One sheet of the fixed core of a four-pole, 220 V, 50 Hz induction motor.

- The core is 36 mm long, and its sheets must hold together before winding.
- Rotor: 33.6 mm across, with a 0.2 mm air gap.
- Housing: aluminium, bored 60 mm H7. The core must stay centred in it, and must not turn when stalled at 120 °C; housing metal may be pushed against its rim.
- Winding: 16 coil sides, evenly spaced, each of 620 turns of 0.17 mm wire, fed in from the bore; insulating film 0.25 mm thick lies round each.
- 2,160,000 sheets a year.

Alternating flux would heat a solid core, so it is built of 0.5 mm M400-50A sheet. At over two million a year, a progressive die makes the sheets.

Sixteen pear-shaped slots take one coil side each. Their sides diverge so that the teeth between them stay parallel, about 3 mm wide, and carry flux evenly. The copper takes 14 mm² of a slot of about 40 mm², which leaves room for film and loose winding. A 1.8 mm mouth lets the wire in. Behind the slots, 4 mm of iron closes the magnetic path.

Four half-sheared pegs, 2 mm across and 0.25 mm high, lock each sheet to the next.

The rim is ground in the stack to 60.08 mm, a tight fit in the housing. Aluminium outgrows steel when hot, so four notches, about 0.6 mm deep, give the housing's metal something to key into. They lie behind teeth, away from the narrow iron behind the slots.

The model, in FreeCAD:

```python
"""Stator lamination. Its rim is drawn as it is ground in the stack."""

import math
import FreeCAD as App
import Part
from FreeCAD import Vector


def polar(radius, angle, about=Vector(0, 0, 0)):
    return about + Vector(radius * math.cos(math.radians(angle)), radius * math.sin(math.radians(angle)), 0)


SHRUNK = 0.08  # stator over the housing's H7 bore: 0.05 to 0.1 with the rim ground to +0.02/0, 101 MPa in the housing at most, and tight up to 105 C
SHEET = 0.5
STATOR_D, STATOR_BORE = 60, 34
SLOTS = 16
SLOT_PITCH = 360 / SLOTS
SLOT_CENTRE, SLOT_R = 23, 3  # the slot's round bottom; its sides leave parallel teeth
SLOT_TOP, SLOT_MOUTH = 17.8, 1.8
PEG_D, PEG_H, PEG_CIRCLE, PEGS = 2, 0.25, 55, 4  # half-sheared pegs interlock the sheets
PEG_TIGHT = 0.02  # the die's hole over its punch
NOTCHES, NOTCH_D, NOTCH_CIRCLE = 4, 2.4, 61.2  # in the rim, behind teeth: the housing is staked into them, so a hot stator can't turn
NOTCH_ANGLES = [2.5 * SLOT_PITCH + k * 360 / NOTCHES for k in range(NOTCHES)]
NOTCHES_AT = [polar(NOTCH_CIRCLE / 2, angle) for angle in NOTCH_ANGLES]


def lean(depth, draft):
    return depth * math.tan(math.radians(draft))


def pear(top, centre, radius, side, mouth):
    """A slot along +X: flat at top, round about centre, its sides opening by the angle side."""
    touch = polar(radius, 90 + side, Vector(centre, 0, 0))
    corner = Vector(top, touch.y - lean(touch.x - top, side), 0)
    neck = [Vector(top, mouth / 2, 0), Vector(STATOR_BORE / 2 - 1, mouth / 2, 0)]
    upper = [touch, corner, *neck]
    lower = [Vector(p.x, -p.y, 0) for p in reversed(upper)]
    sides = Part.makePolygon(upper + lower)
    bottom = Part.Arc(lower[-1], Vector(centre + radius, 0, 0), touch).toShape()
    return Part.Face(Part.Wire(sides.Edges + [bottom]))


PEGS_AT = [polar(PEG_CIRCLE / 2, SLOT_PITCH / 2 + k * 360 / PEGS) for k in range(PEGS)]

slot = pear(SLOT_TOP, SLOT_CENTRE, SLOT_R, SLOT_PITCH / 2, SLOT_MOUTH).extrude(Vector(0, 0, SHEET))
lamination = Part.makeCylinder((STATOR_D + SHRUNK) / 2, SHEET)
lamination = lamination.cut(Part.makeCylinder(STATOR_BORE / 2, SHEET))
slots = [slot.rotated(Vector(0, 0, 0), Vector(0, 0, 1), k * SLOT_PITCH) for k in range(SLOTS)]
notches = [Part.makeCylinder(NOTCH_D / 2, SHEET, at) for at in NOTCHES_AT]
lamination = lamination.cut(slots + notches).removeSplitter()

pegs = [Part.makeCylinder((PEG_D + PEG_TIGHT) / 2, SHEET + PEG_H, at) for at in PEGS_AT]
lamination = lamination.multiFuse(pegs).removeSplitter()
lamination = lamination.cut([Part.makeCylinder(PEG_D / 2, PEG_H, at) for at in PEGS_AT])

result = lamination.removeSplitter()
Part.show(result)
```
